With the service door open, a hand could reach into the outlet of our fan and touch the wheel. Please design a guard to ISO 13857 that barely hinders the air.

The outlet is an upright opening, 139.5 mm wide and 110 mm high, and 1070 m³/h blows out of it. Its lower edge is the top of a 4 mm floor sheet, which runs about 20 mm out from the opening over a flat plate. The housing's lid lies 118 mm above that plate at its upper face, and ends 4 mm outside the opening. An 8 mm motor plate lies on the lid; its edge crosses the opening's plane 142 mm from the outlet's rear side, and runs back from there at 45° toward that side.

Four M6 studs are provided, in pairs 70 mm apart, each centred 62.5 mm from the outlet's rear side. Two stand on the lid, 8 mm behind the opening's plane; two stand on the plate, 151 mm in front of it. Their collars are 7.5 mm wide. There are 250 mm free in front of the outlet.

The air is at 5 to 40 °C with traces of oil, and pushes with about 7 N. One per machine, 400 a year.

A flat grille across the opening would choke it, since its bars take up part of the area. I put a cage in front instead, which lets air out through the front, the top and both sides. Its 84 slots, each 8 x 42 mm, open 28,200 mm², 1.8 times the outlet's 15,300 mm². The air slows from 19.4 to 10.5 m/s.

ISO 13857 asks for at least 20 mm between an 8 mm slot and the hazard. The nearest slot is about 40 mm from the wheel. Nearer still is the gap between the cage's door side and the housing, 7 mm wide and 25 mm from the wheel. The 0.75 mm of play in the stud holes could open it to 7.8 mm. That still passes, but a gap of over 8 mm would call for 80 mm, so push the cage toward the door before tightening the nuts. Webs of 3 mm separate the slots.

The cage is one piece of 2 mm mild steel S235, slotted by laser while flat, then folded. It is 140 mm wide inside and 130 mm deep. A flap laps 25 mm over the lid, and a foot of about that length stands on the plate, so the studs hold it at both ends. The holes are 9 mm, to pass the studs' collars.

The sides stop 5 mm above the plate, 1 mm clear of the 4 mm floor sheet. Zinc plating protects it.

The part in CadQuery (millimetres):

```python
"""Outlet guard. A slotted cage before the scroll's mouth, with 1.8 times its open area. It laps the scroll's top from y = 0, which lies 5 mm in front of the mouth's plane, and stands on the fan plate at z = 0. The air blows toward -y, and x = 0 is midway between the studs."""

import cadquery as cq

BAR = 4
SCROLL_H = 110
STUD_HOLE = 9
GUARD_GAP, GUARD_WEB = 8, 3  # ISO 13857 slots, 20 or more from the wheel
CAGE_T, CAGE_W, CAGE_L, CAGE_H, CAGE_LAP = 2, 140, 130, SCROLL_H + 2 * BAR, 26  # over the fan outlet
CAGE_CORNER = 12  # clears the motor plate on the lid
CAGE_SLOT_L = 42
CAGE_STUD_PITCH = 70
SIDES = (-1, 1)

CAGE_HOLES = [(side * CAGE_STUD_PITCH / 2, y) for y in (-CAGE_L - 0.6 * CAGE_LAP, CAGE_LAP / 2) for side in SIDES]


def bend(y, z):
    """Selects the edge along x that runs through this y and z."""
    return cq.selectors.NearestToPointSelector((0, y, z))


hem, wing, pitch = BAR + 1, CAGE_L - 1.5 * CAGE_T, GUARD_GAP + GUARD_WEB

# The spine: foot, front and top of the one folded sheet
spine = (
    cq.Workplane("YZ")
    .polyline([
        (-CAGE_L - CAGE_LAP, 0),
        (-CAGE_L, 0),
        (-CAGE_L, CAGE_H),
        (CAGE_LAP, CAGE_H),
        (CAGE_LAP, CAGE_H + CAGE_T),
        (-CAGE_L - CAGE_T, CAGE_H + CAGE_T),
        (-CAGE_L - CAGE_T, CAGE_T),
        (-CAGE_L - CAGE_LAP, CAGE_T),
    ])
    .close()
    .extrude(CAGE_W / 2 - 1.5 * CAGE_T, both=True)
    .edges(bend(-CAGE_L - CAGE_T, CAGE_T) + bend(-CAGE_L, CAGE_H))
    .fillet(CAGE_T)
    .edges(bend(-CAGE_L, 0) + bend(-CAGE_L - CAGE_T, CAGE_H + CAGE_T))
    .fillet(2 * CAGE_T)
    .edges("|Z and (<Y or >Y)")
    .chamfer(CAGE_CORNER)
)

# The wings: both sides of the same sheet, with the top that joins them
inside = (
    cq.Workplane("XY", origin=(0, -wing, hem))
    .box(CAGE_W, wing, CAGE_H - hem, centered=(True, False, False))
    .edges("|Y and >Z")
    .fillet(CAGE_T)
)
wings = (
    cq.Workplane("XY", origin=(0, -wing, hem))
    .box(CAGE_W + 2 * CAGE_T, wing, CAGE_H + CAGE_T - hem, centered=(True, False, False))
    .edges("|Y and >Z")
    .fillet(2 * CAGE_T)
    .cut(inside)
)

# Slots in the top, the front and both sides
panels = [
    ("XY", (0, -wing / 2, CAGE_H), CAGE_W, 2 * CAGE_T),
    ("XZ", (0, -CAGE_L, CAGE_H / 2), CAGE_W, 2 * CAGE_T),
    ("YZ", (0, -wing / 2, CAGE_H / 2), wing, CAGE_W / 2 + 2 * CAGE_T),
]
guard = spine.union(wings)
for plane, origin, width, reach in panels:
    slots = (
        cq.Workplane(plane, origin=origin)
        .rarray(pitch, CAGE_SLOT_L + GUARD_WEB, int(width / pitch) - 1, 2)
        .rect(GUARD_GAP, CAGE_SLOT_L)
        .extrude(reach, both=True)
    )
    guard = guard.cut(slots)

studs = cq.Workplane("XY").pushPoints(CAGE_HOLES).circle(STUD_HOLE / 2).extrude(CAGE_H + 2 * CAGE_T, both=True)

result = guard.cut(studs)
```
